This is the rotating top of a drone's outrunner motor; we need 1,200 a year. It joins magnet ring, shaft and propeller at up to 5,200 rpm, with 28.4 N of lift and 0.7 N·m.

Heights are from the motor's mounting face.

- Magnet ring: 60 outside, 58.2 bore, from 0.5 to 8.4. Its 28 magnets, 5 wide, stand inward to radius 27.8 and end at 7.1. It is bonded.
- Shaft: 7.03 h5 seat, pressed in from above until its collar, 7.8 across and 1 thick, rests at 13.9.
- Propeller: flat seat at 15, two M3 screws 12 apart that reach 5 mm below it.
- Fixed parts below: 36 across up to 9, stator 55 across up to 6.9, its windings up to 8.2 out to radius 26.3.

Outside the propeller's seat stay below 12 and within radius 31, as the blades droop. Cooling air rises through the windings and must get out; rain falls from above.

The bell must run true, so the seats for ring, shaft and propeller are turned in 6061. Milling adds the notches and slots.

A 1.4 mm web closes the top against rain, with its underside at 9.6, 0.6 mm above the fixed parts. Air leaves sideways through eight slots, 1.2 mm high, between posts under the rim.

A spigot of 58.15 mm centres the magnet ring with a thin glue gap. The magnets stand in its way, so it has 28 notches, each 5.6 mm wide, 0.3 mm clear of the magnet on each side. Their lead-ins help assembly. Above them a closed band, 1 mm high, ties the teeth together.

The bore is 7 mm H7, so the 7.03 mm seat stays tight when the aluminium warms and grows more than the steel. Lift goes through the floor of an 8 mm recess into the shaft's collar and doesn't rely on the press fit. The 18 mm hub gives the M3 threads 5.4 mm of length.

The model, in FreeCAD:

```python
"""Bell."""

import FreeCAD as App
import Part
from FreeCAD import Vector

GLUE = 0.1  # on diameter; the spigot has half of it inside the magnet ring
POD_D = 60
MAGNETS = 28
MAGNET_SIZE = (1.3, 5, 5.4)
ROTOR_BORE = 58.2
ROTOR_Z = (0.5, 8.4)
BELL_UNDER, BELL_TOP, BELL_RIM_BORE, BELL_SPIGOT_Z, BELL_BEVEL = 9.6, 11, 56, 5.3, 0.8
BELL_BAND_Z, BELL_NOTCH_W, BELL_NOTCH_LEAD = 7.4, MAGNET_SIZE[1] + 0.6, 0.2  # the spigot is a closed band, with a tooth between each two magnets: 0.3 clear of them all round, which the glue fills
HUB_D, HUB_Z, VENTS, VENT_CUTTER, VENT_R = 18, 15, 8, 20, 35.5
SHAFT_SEAT = 7
COLLAR_RECESS = 8
COLLAR_T = 1
PROP_SCREW_X = 6
ORIGIN, AXIS_Z = Vector(0, 0, 0), Vector(0, 0, 1)


def outline(points):
    """A closed polygon as a face."""
    return Part.Face(Part.makePolygon(points + points[:1]))


def turned(profile):
    """A profile of (radius, z) revolved about z."""
    return outline([Vector(r, 0, z) for r, z in profile]).revolve(ORIGIN, AXIS_Z, 360)


def polar(shape, radius, count, start=0):
    """Copies of a shape, moved out along x and spread evenly about z."""
    moved = shape.translated(Vector(radius, 0, 0))
    return [moved.rotated(ORIGIN, AXIS_Z, start + k * 360 / count) for k in range(count)]


def bell_profile():
    spigot, rim, recess = (ROTOR_BORE - GLUE / 2) / 2, POD_D / 2, COLLAR_RECESS / 2
    return [(SHAFT_SEAT / 2, BELL_UNDER), (BELL_RIM_BORE / 2, BELL_UNDER), (BELL_RIM_BORE / 2, BELL_SPIGOT_Z), (spigot - 0.3, BELL_SPIGOT_Z), (spigot, BELL_SPIGOT_Z + 0.3), (spigot, ROTOR_Z[1]), (rim, ROTOR_Z[1]),
            (rim, BELL_TOP - BELL_BEVEL), (rim - BELL_BEVEL, BELL_TOP), (HUB_D / 2 + 1, BELL_TOP), (HUB_D / 2, BELL_TOP + 1), (HUB_D / 2, HUB_Z - 0.3), (HUB_D / 2 - 0.3, HUB_Z),
            (recess, HUB_Z), (recess, HUB_Z - COLLAR_T - 0.1), (SHAFT_SEAT / 2, HUB_Z - COLLAR_T - 0.1)]


def bell_notch():
    """The room of one magnet, with a lead-in on both flanks."""
    flank = [(BELL_NOTCH_W / 2 + BELL_NOTCH_LEAD, BELL_SPIGOT_Z), (BELL_NOTCH_W / 2, BELL_SPIGOT_Z + BELL_NOTCH_LEAD), (BELL_NOTCH_W / 2, BELL_BAND_Z)]
    points = flank + [(-y, z) for y, z in flank[::-1]]
    return outline([Vector(-1.5, y, z) for y, z in points]).extrude(Vector(3, 0, 0))


bell = turned(bell_profile())
bell = bell.cut(polar(bell_notch(), BELL_RIM_BORE / 2, MAGNETS))
vent = Part.makeCylinder(VENT_CUTTER / 2, BELL_UNDER - ROTOR_Z[1], Vector(0, 0, ROTOR_Z[1]))
bell = bell.cut(polar(vent, VENT_R, VENTS, 180 / VENTS))  # cooling air leaves between eight posts
bell = bell.cut([Part.makeCylinder(3 / 2, HUB_Z - BELL_UNDER + 2, Vector(x, 0, BELL_UNDER - 1)) for x in (PROP_SCREW_X, -PROP_SCREW_X)])

result = bell.removeSplitter()
Part.show(result)
```
